Two of a tripod's three legs get something warm and soft to carry them by. Bare aluminium is unpleasant in winter.

It goes on the top tube of the leg, 22 mm in diameter. Measured from the edge of the leg's socket, 203 mm of tube is free before the first twist collar. The socket is 27 mm across at that edge. A gloved hand is up to 120 mm wide. Stay below 40 mm in diameter so that the folded leg clears the tripod's column.

It must not slide or turn when the tripod is carried by it, and it goes on before the collar is fitted. It'll see damp, sweat and sun. 100,000 a year.

A plain length of extruded foam tube does this without a mould; it only needs cutting off.

The bore is 21 mm on a 22 mm tube. That stretches the foam by about 5 %, and the squeeze holds it in place without glue. The outside is 28.5 mm, which gives a 3.75 mm wall for warmth, stands slightly above the socket's edge, and keeps inside the 40 mm limit.

At 145 mm long it takes a gloved hand with 25 mm to spare. Pushed up against the socket, it leaves 58 mm of bare tube above the collar, so fingers can reach the lock without catching the foam. Both ends are cut square.

The part in CadQuery (millimetres):

```python
"""Foam sleeve."""

import cadquery as cq

FOAM_D, FOAM_BORE, FOAM_L = 28.5, 21, 145  # stretched over the top tube

result = cq.Workplane("XY").circle(FOAM_D / 2).circle(FOAM_BORE / 2).extrude(-FOAM_L)
```
